This piece joins the two uprights of a router's gantry under the fixed table, and ties them to the Y guides. Datum: middle of its length and depth, z = 0 at the nut block's top; x right, y back.

- Uprights stand on it at z = 10, x = ±144, each 12 x 70 mm, with M5 threads at y = 0 and ±28.5 and 3 mm dowel holes at y = ±14.
- Bearing blocks, 50 mm wide, centred at x = −84 and 104, tops at z = 5. Each runs on a round shaft under its middle and can turn on it. M5 threads 18 mm either side of centre, at y = −27 and 2. The left block has dowel holes at (−102, −13) and (−66, 12).
- Nut block: M5 threads at x = −8.5 and 28.5, y = −23.
- The right block and nut block must be able to shift before tightening.
- Table underside: z = 15.
- At the rear stop a plate spanning x = −110 to 130 reaches y = 20.
- Each upright presses down with up to 70 N.
- 1,500 a year.

The neighbours leave a flat bar: 10 mm from nut block to upright feet, 70 mm deep to match them, 300 mm long. I extrude it in 6061 and mill only seats, holes and a notch.

The bearing blocks rise 5 mm into it, so two seats are milled from below, 51 mm wide for 50 mm blocks. Block holes are 5.5 mm for M5, which lets the right block and nut block settle. Only the left block and the uprights get dowels, pressed into reamed 2.99 mm holes.

The back edge is notched to y = 18 between x = −113 and 133, 2 mm clear of the rear plate at the stop.

The thin spot is the left seat's inner screw line: 5 mm thick, 39 mm wide after notch and holes. The block can turn on its shaft, so it doesn't hold the bar level, and the bending runs on past it. With 70 N at 60 mm, from upright to shaft, stress is at most 70 × 60 / 162 = 26 MPa, which is low for 6061.

The upright screws' heads are sunk 5.5 mm from below.

CAD program (build123d, mm):

```python
"""Cross member."""

from functools import cache
from build123d import *

UP = (0, 0, 1)
DOWN = (0, 0, -1)
SIDES = (-1, 1)
ON = (Align.CENTER, Align.CENTER, Align.MIN)
CLEARANCE = {2.5: 2.9, 3: 3.4, 4: 4.5, 5: 5.5, 6: 6.6}
COUNTERBORE = {3: 6.5, 5: 9.5}
DIE_RADIUS = 0.5  # least corner radius of the extrusions
LINE_W, LINE_DEPTH = 1.6, 0.5  # centre lines drawn into the extrusions
DOWEL_PRESS = (2.99, 5.5)
STRIP_W = 120
BASE_W = 2 * STRIP_W
Y_AXIS_Z, Y_SHAFT_X = 30, 94
GANTRY_W = 300
GANTRY_X = -10
UPRIGHT_T = 12
UPRIGHT_W = 70
CROSS_Z, CROSS_T, CROSS_LINES, CROSS_BEVEL = 41, 10, 22, 1
PORT_EDGE = 6.5
FOOT_SCREW_Y = [k * (UPRIGHT_W / 2 - PORT_EDGE) for k in (-1, 0, 1)]
FOOT_DOWEL_Y = [s * 14 for s in SIDES]
FOOT_HEAD_DEPTH = 5.5
UPRIGHT_MID = (GANTRY_W - UPRIGHT_T) / 2
BLOCK_W = 50
BLOCK_L = 80
BLOCK_TOP = 16
BLOCK_Y = -20
BLOCK_TAP_X, BLOCK_TAP_Y, BLOCK_DOWEL_Y = 18, (-7, 22), (7, 32)
BLOCK_TAPS = [(s * BLOCK_TAP_X, y, BLOCK_TOP) for s in SIDES for y in BLOCK_TAP_Y]
BLOCK_DOWELS = [(s * BLOCK_TAP_X, y, BLOCK_TOP) for s, y in zip(SIDES, BLOCK_DOWEL_Y)]
BLOCK_SEAT_PLAY = 1
BLOCK_SEAT = Y_AXIS_Z + BLOCK_TOP - CROSS_Z
NUT_BLOCK_H = 2 * (CROSS_Z - Y_AXIS_Z)
NUT_BLOCK_Y = -23
NUT_BLOCK_TAPS = [(s * 18.5, 0, NUT_BLOCK_H / 2) for s in SIDES]
CROSS_SEATS = [s * Y_SHAFT_X - GANTRY_X for s in SIDES]
CROSS_BLOCK_HOLES = [(c + x, BLOCK_Y + y, BLOCK_SEAT) for c in CROSS_SEATS for x, y, _ in BLOCK_TAPS]
CROSS_BLOCK_DOWELS = [(CROSS_SEATS[0] + x, BLOCK_Y + y, BLOCK_SEAT) for x, y, _ in BLOCK_DOWELS]
CROSS_NUT_HOLES = [(x - GANTRY_X, NUT_BLOCK_Y, 0) for x, _, _ in NUT_BLOCK_TAPS]
CROSS_FOOT_HOLES = [(s * UPRIGHT_MID, y, 0) for s in SIDES for y in FOOT_SCREW_Y]
CROSS_FOOT_DOWELS = [(s * UPRIGHT_MID, y, 0) for s in SIDES for y in FOOT_DOWEL_Y]
NOTCH_W, NOTCH_Y, NOTCH_R = BASE_W + 6, BLOCK_Y + BLOCK_L / 2 - 2, 5.5  # clears the rear plate at the end of travel


def outline(points, holes=()):
    """A section through (u, v) or (u, v, corner radius), less round holes (u, v, diameter)."""
    with BuildSketch() as section:
        with BuildLine():
            Polyline(*[p[:2] for p in points], close=True)
        make_face()
        for radius in sorted({p[2] for p in points if len(p) > 2}):
            corners = [Vector(p[:2]) for p in points if p[2:] == (radius,)]
            fillet([v for v in section.vertices() if any((Vector(v) - c).length < 1e-4 for c in corners)], radius)
        for u, v, d in holes:
            with Locations((u, v)):
                Circle(d / 2, mode=Mode.SUBTRACT)
    return section.sketch


def turned(profile):
    """A body of revolution about z through (radius, z)."""
    with BuildPart() as body:
        revolve(Plane.XZ * outline(profile), Axis.Z)
    return body.part


def sink(tool, points, out):
    with Locations(*[Plane(p, z_dir=out).location for p in points]):
        add(tool, mode=Mode.SUBTRACT)


def holes(points, out, d, depth):
    """Plain or flat-bottomed holes; out is the way that their mouths face."""
    sink(turned([(0, 0), (d / 2, 0), (d / 2, -depth), (0, -depth)]), points, out)


def line(u, v, along, inward):
    """The three corners of a centre line at (u, v), in a face that runs along a direction."""
    return [(u + k * along[0] * LINE_W / 2 + (k == 0) * inward[0] * LINE_DEPTH,
             v + k * along[1] * LINE_W / 2 + (k == 0) * inward[1] * LINE_DEPTH) for k in (-1, 0, 1)]


def cross_section():
    """In (y, z)."""
    half = UPRIGHT_W / 2
    side = [(half, 0, DIE_RADIUS), *line(half, CROSS_T / 2, (0, 1), (-1, 0)), (half, CROSS_T - CROSS_BEVEL), (half - CROSS_BEVEL, CROSS_T),
            *line(CROSS_LINES, CROSS_T, (-1, 0), (0, -1))]
    return side + [(-p[0], *p[1:]) for p in reversed(side)]


def cross_notch():
    """In (x, y)."""
    left, right, edge = -GANTRY_X - NOTCH_W / 2, -GANTRY_X + NOTCH_W / 2, UPRIGHT_W / 2 + 1
    return [(left, edge), (left, NOTCH_Y, NOTCH_R), (right, NOTCH_Y, NOTCH_R), (right, edge)]


@cache
def make_cross_member():
    with BuildPart() as member:
        extrude(Plane.YZ * outline(cross_section()), GANTRY_W / 2, both=True)
        with Locations(*[(x, 0, 0) for x in CROSS_SEATS]):  # seats for the bearing blocks
            Box(BLOCK_W + BLOCK_SEAT_PLAY, UPRIGHT_W, BLOCK_SEAT, align=ON, mode=Mode.SUBTRACT)
        holes(CROSS_BLOCK_HOLES + CROSS_NUT_HOLES + CROSS_FOOT_HOLES, DOWN, CLEARANCE[5], CROSS_T)
        holes(CROSS_FOOT_HOLES, DOWN, COUNTERBORE[5], FOOT_HEAD_DEPTH)
        holes(CROSS_BLOCK_DOWELS + CROSS_FOOT_DOWELS, DOWN, DOWEL_PRESS[0], CROSS_T)
        extrude(outline(cross_notch()), CROSS_T, dir=UP, mode=Mode.SUBTRACT)
    return member.part


result = make_cross_member()
```
